- Sits at a pivot of a lamp's arm, between a square tube and a steel plate. It is the bearing, and also the brake that holds the arm.
- Datum: the tube's side face, on the pivot's axis.
- The plate's face is 1.5 mm out from the datum.
- The tube has a 5.3 mm hole in a 0.8 mm wall. Behind it, from 1 mm in, a nylon plug has the same hole. A second washer comes in from the far side, 10 mm away.
- An M4 screw runs through and squeezes the joint with 110 N.
- Needed: at least 60 N mm of slip torque against the plate, smooth and without grease.
- Side load 80 N.
- Must stay in the tube before the plates go on, and let the tube slide in between them.
- Yearly need: 480,000.

I make bearing and brake one piece, moulded in PA6. The flange fills the 1.5 mm gap and is 10 mm across, with a 0.5 mm radius on the outer edge that leads the tube in between the plates. Its rubbing face then has a mean radius of about 3.5 mm, which gives 110 × 0.2 × 3.5 = 77 N mm at 2.2 MPa. The friction of 0.2 has to be tested.

The barrel is 5.4 mm in a 5.3 mm hole, so it stays put once pressed in. It is 3.8 mm long and goes through the wall into the plug, and two of them still fit in the 10 mm tube. With a 4.1 mm bore on the M4 screw, 80 N spreads to about 5 MPa, and the screw never touches the thin tube wall.

The part in CadQuery (millimetres):

```python
"""Friction washer."""

import cadquery as cq

EDGE = 0.5  # radius on the flange's outer edge
BUSH_GRIP = 0.1
WASHER_D, WASHER_T, BARREL_HOLE, BARREL_L, BARREL_BORE = 10, 1.5, 5.3, 3.8, 4.1  # each friction washer has a barrel, which is the pivot's bearing

washer = (
    cq.Workplane("XY")
    .circle(WASHER_D / 2)
    .extrude(WASHER_T)
    .faces(">Z")
    .edges()
    .fillet(EDGE)  # leads the bar in between the plates
    .faces("<Z")
    .workplane()
    .circle((BARREL_HOLE + BUSH_GRIP) / 2)
    .extrude(BARREL_L)
    .faces("<Z")
    .edges()
    .chamfer(0.2)
    .faces("<Z")
    .workplane()
    .hole(BARREL_BORE)
)

result = washer
```
